A load-carrying rocker on a warehouse robot swings 2.5° each way about a fixed axle. This part is the bearing housing at its pivot.

Measure along the axle from the chassis land at 0. The journal is 40 mm in diameter, and an end cap closes it at 50.5 mm. The rocker is a 15 mm steel plate from 5 to 20 mm, and will be cut to suit the housing. Two dry composite bushes run on the journal: 44 mm outside, 14 mm long, each with a flange of 53 mm diameter and 2 mm thickness that faces the land or the cap. Leave 0.25 mm of end play at each side.

The pivot carries up to 3.7 kN across the axle and 35 N m that tries to tip the rocker sideways. The housing must stay in line with a gearbox seat in the same plate. We build 1,000 a year.

The length follows from the axle: 50.5 mm less two 2 mm flanges and two gaps of 0.25 mm leaves 46 mm. Using all of it sets the bushes' middles 32 mm apart. The 35 N m then adds 1.1 kN to half of the 3.7 kN, and the worse bush sees about 2.9 kN on 40 x 14 mm, or 5 MPa.

The housing is a plain ring of S355 tube, 56 mm outside, which leaves a 6 mm wall round the bushes and welds well to the rocker. Its end faces back the bushes' 53 mm flanges.

It is sawn from tube with 1 mm to spare at each end, and welded in first. Only then is it bored to 44 mm, in the same set-up as the gearbox seat, because welding would pull a finished bore out of line. Both ends are then faced square to the bore, to 46 mm over all, with the inner end 2.75 mm proud of the rocker plate. Ends left as sawn and welded could be some tenths of a millimetre out, and the end play is only 0.5 mm in all. The bore runs straight through, and a 0.5 mm lead-in at each end starts the bushes.

CAD program (FreeCAD, mm):

```python
"""Rocker hub."""

import FreeCAD as App
import Part
from FreeCAD import Vector

LEAD_IN = 0.5
BUSH_SEAT = 44
ROCKER_HUB_D = 56
ROCKER_HUB_L = 46


def make_rocker_hub():
    """Welded into the rocker, and then bored for both bushes in the set-up that bores the gearbox's seat.
    z = 0 is the end toward the chassis, 2.25 mm out from its land, and Z points to the cap."""
    hub = Part.makeCylinder(ROCKER_HUB_D / 2, ROCKER_HUB_L)
    hub = hub.cut(Part.makeCylinder(BUSH_SEAT / 2, ROCKER_HUB_L))
    rims = [e for e in hub.Edges
            if isinstance(e.Curve, Part.Circle) and abs(e.Curve.Radius - BUSH_SEAT / 2) < 1e-6]
    return hub.makeChamfer(LEAD_IN, rims)


result = make_rocker_hub()
Part.show(result)
```
